This is the rear half of a hip belt on a powered walking suit. It carries two winch housings behind the hips. Distances run along the belt from the middle of the back, the same on both sides.

- Follow the back: 62 mm flat, a 25° bend of 30 mm outer radius, 59 mm flat, then a 46° bend of 45 mm outer radius.
- Each housing is held by four screws in 5 mm bushes, at 96.4 and 123.7 mm, 12 mm above and below the centreline.
- A 25 mm wide strap is sewn to each end. Its lap starts at 141 mm and needs at least 35 mm of stitching.
- Each housing pulls down with up to 60 N.
- Worn over clothes, in sweat and light rain; it must bend to the wearer but not stretch.
- 40 a year.

The belt has to bend round the wearer yet hold eight bushes in place, so I use polyester webbing, which stretches little and takes up little water. It is one straight length, 38 mm wide and 2 mm thick, hot-cut so that the ends do not fray.

The width comes from the bushes. With holes 12 mm off the centreline and 5 mm across, 38 mm leaves 4.5 mm of webbing outside each hole. Four bushes share 60 N, so each bears 15 N on 5 × 2 mm, or 1.5 MPa.

Each end runs 9 mm past the second bend, to 178 mm from the middle. That gives the strap a lap of 37 mm. The total length is 356 mm. The bends need no forming, because the webbing takes them when it is worn.

The model, in OpenSCAD:

```openscad
// Belt.

$fn = 192;

BELT_W = 38;
BELT_T = 2;
WAIST = [[62, 25, 30], [59, 46, 45]];  // run, turn toward the body, outer radius
BUSH_D = 5;
BELT_END = 9;
REAR_POD_AT = -7;
BELT_SCREW_Y = 12;
BELT_SCREW_X = [28.75, 56];
eps = 0.1;

BELT_HALF = concat(WAIST, [[BELT_END, 0, 0]]);

// Directions in the xz plane, at an angle below the x axis.
function along(a) = [cos(a), -sin(a)];
function outward(a) = [sin(a), cos(a)];

function reversed(list) = [for (i = [len(list) - 1 : -1 : 0]) list[i]];

// Where the underside of the belt has got to after k steps: [point, angle].
function walked(k) =
    k == 0 ? [[0, 0], 0] :
    let (start = walked(k - 1),
         step = BELT_HALF[k - 1],
         a = start[1],
         r = step[2] - BELT_T)
    [start[0] + step[0] * along(a) + r * (outward(a + step[1]) - outward(a)),
     a + step[1]];

// One side of the belt's section, at a height above its underside.
function skin(height) = [
    for (k = [0 : len(BELT_HALF) - 1])
        let (start = walked(k),
             step = BELT_HALF[k],
             a = start[1],
             r = step[2] - BELT_T,
             centre = start[0] + step[0] * along(a) - r * outward(a),
             n = ceil(step[1] * $fn / 360))
        for (i = [0 : n])
            centre + (r + height) * outward(a + step[1] * i / max(n, 1))
];

module folded_strip() {
    half = concat(skin(BELT_T), reversed(skin(0)));
    rotate([90, 0, 0])
        linear_extrude(height = BELT_W, center = true)
            polygon(concat(half, [for (p = reversed(half)) [-p[0], p[1]]]));
}

// The right rear pod's screws, square to the belt beyond its first bend.
module rear_screws() {
    frame = walked(1);
    translate([frame[0][0], 0, frame[0][1]])
        rotate([0, frame[1], 0])
            for (x = BELT_SCREW_X, y = [-BELT_SCREW_Y, BELT_SCREW_Y])
                translate([REAR_POD_AT + x, y, -eps])
                    cylinder(h = BELT_T + 2 * eps, d = BUSH_D);
}

module belt() {
    difference() {
        folded_strip();
        rear_screws();
        mirror([1, 0, 0]) rear_screws();
    }
}

belt();
```
